- The moving link of a double-break contact: it joins two fixed contacts when a spring presses it down, and moves 2 mm.
- Carries 20 A continuously; terminal rise is limited to 65 K.
- Two bought contact rivets, with 2.5 mm shanks and 5 mm heads, sit on the underside, 5.8 mm either side of centre.
- Spring: 5 mm across, on top at the centre; 3 N closed, 5 N open.
- A plastic follower lifts it from below at the centre, with up to 40 N if the tips stick. Its pad lies 0.5 mm below the plane of the rivet heads' seats and 1.0 mm below the spring's seat.
- The follower's two rails, 2.5 mm thick, stand 6.9 mm apart across the bridge, and must locate it.
- Chamber: 18.8 x 8.2 mm.
- 700,000 a year.

Heat decides the material: copper ETP, silver plated, 1 mm thick. The blank is 16.8 x 7.9 mm. Its section beside a 2.6 mm rivet hole is 7.9 - 2.6 = 5.3 mm², so 20 A gives 3.8 A/mm².

One pressed feature serves both spring and follower. A 5.2 mm disc at the centre is half-sheared 0.5 mm downward. Above, it leaves a cup that keeps the 5 mm spring in place; below, a boss that rests on the follower's pad. If both tips stick, the waist bends under 20 N x 5.8 mm = 116 N mm, which is to be tested.

A notch 2.8 mm wide in each long edge leaves a 6.7 mm waist. The rails stand in these notches with 0.2 to 0.3 mm of play, so the bridge cannot wander or turn but can still tilt to seat both tips.

All features are pierced, pressed and blanked in one progressive die, which suits 700,000 a year.

The part in CadQuery (millimetres):

```python
"""Bridge."""

import cadquery as cq

STRIP_T = 1
TIP_X = 5.8
TIP_HOLE = 2.6
BRIDGE_L, BRIDGE_W, BRIDGE_WAIST, BRIDGE_NOTCH, BRIDGE_CORNER, CUP_D, CUP_H = 16.8, 7.9, 6.7, 2.8, 0.25, 5.2, 0.5

notches = (
    cq.Workplane("XY")
    .rarray(1, BRIDGE_W + BRIDGE_WAIST, 1, 2)
    .rect(BRIDGE_NOTCH, BRIDGE_W)
    .extrude(STRIP_T)
)

bridge = (
    cq.Workplane("XY")
    .rect(BRIDGE_L, BRIDGE_W)
    .extrude(STRIP_T)
    .cut(notches)
    .edges("|Z")
    .fillet(BRIDGE_CORNER)
    .faces(">Z")
    .workplane(origin=(0, 0, STRIP_T))
    .rarray(2 * TIP_X, 1, 2, 1)
    .hole(TIP_HOLE)
)

cup = cq.Workplane("XY").circle(CUP_D / 2).extrude(-CUP_H)

result = (
    bridge.union(cup)
    .faces(">Z")
    .workplane(origin=(0, 0, STRIP_T))
    .hole(CUP_D, CUP_H)
)
```
